This plate is the chassis-side wall of an outrigger housing on a demolition robot. Two legs hinge on the housing, one on each side, and each is pushed down by a cylinder pinned above its hinge.

Sizes are in mm, x from the machine's centre plane, z from the ground:
- leg hinge bosses, 56 diameter, at x ±262, z 305, welded in
- cylinder pins, 35 diameter, at x ±226, z 415, locked in the plate by expanding sleeves
- shield axles, 20 diameter, at x ±112, z 462, welded in
- a mounting neck on the back, within x ±129 and z 313 to 447, with a 64 hose passage at x 0, z 380
- two cross webs, 12 thick, at z 310 to 322 and 468 to 480

A second wall shares the load. One cylinder can push with 87 kN. The housing works outdoors among rubble. We build 300 a year.

Each wall takes half of a cylinder's push, 44 kN. In 12 mm plate that is 44,000 / (35 × 12) = 105 MPa on the pin bore, which suits S355. The plate is flat, so it is laser-cut and welded into the housing.

The outline follows the loads. It is rounded at 46 mm radius round each cylinder pin, which leaves 28.5 mm of steel beside the finished bore, and at 42 mm round each hinge boss. The top runs straight at z 480, flush with the upper web. Below, a wide hollow rises to z 304 between the hinges, just under the lower web, so that web still has plate to weld to.

The boss and axle holes are cut 0.3 mm over size, to let those pieces slip in for welding. The pin holes are cut at 32 mm, because holes cut at the finished 35 mm would leave nothing to ream. They are opened and reamed to 35 mm in line with the other wall afterwards, because welding would pull finished bores out of line. A 64 mm hole continues the neck's hose passage.

The part in CadQuery (millimetres):

```python
"""Inner housing plate. X runs from the machine's centre plane, Y up from the ground, Z through the thickness."""

import math
import cadquery as cq

PIN_D = 35
PIN_STOCK = 3  # on the diameter; opened and reamed in line with the other wall after welding
LEG_BOSS_D = 56
HOUSING_T = 12
HOUSING_TOP = 480
LEG_PIN = (262, 305)
LEG_CYLINDER_PIN = (226, 415)
SHIELD_PIN = (112, 462)
HOSE_WAY = (0, 380)
HOSE_WAY_D = 64


def taut_band(*lobes):
    """The outline that a taut band takes round lobes (x, y, r), anticlockwise; r < 0 is a hollow, no r a corner."""
    lobes = [(complex(*p[:2]), p[2] if len(p) > 2 else 0) for p in lobes]
    runs = []
    for (a, ra), (b, rb) in zip(lobes, lobes[1:] + lobes[:1]):
        span = b - a
        angle = math.atan2(span.imag, span.real) + math.asin(max(-1, min(1, (ra - rb) / abs(span))))
        way = complex(math.cos(angle), math.sin(angle))
        runs.append((a - 1j * way * ra, b - 1j * way * rb))
    first = runs[0][0]
    outline = cq.Workplane("XY").moveTo(first.real, first.imag)
    for (_, end), (following, _) in zip(runs, runs[1:] + runs[:1]):
        outline = outline.lineTo(end.real, end.imag)
        if abs(following - end) > 1e-6:
            outline = outline.tangentArcPoint((following.real, following.imag), relative=False)
    return outline.close()


def both_sides(*half):
    """Corners or lobes of the right half, from the bottom up, followed by their mirror image."""
    return [*half, *[(-p[0], *p[1:]) for p in reversed(half) if p[0]]]


def plate(outline, t, *holes):
    """A flat piece, z 0 to t; holes: (diameter, centre, centre, ...)."""
    piece = outline.extrude(t)
    for d, *centres in holes:
        piece = piece.cut(cq.Workplane("XY").pushPoints(centres).circle(d / 2).extrude(t))
    return piece


def housing_plate(*holes):
    outline = taut_band(*both_sides((70, -96, -400), (*LEG_PIN, 42), (*LEG_CYLINDER_PIN, 46), (190, HOUSING_TOP - 30, 30)))
    return plate(outline, HOUSING_T, (LEG_BOSS_D + 0.3, *both_sides(LEG_PIN)), (PIN_D - PIN_STOCK, *both_sides(LEG_CYLINDER_PIN)), (20.3, *both_sides(SHIELD_PIN)), *holes)


result = housing_plate((HOSE_WAY_D, HOSE_WAY))
```
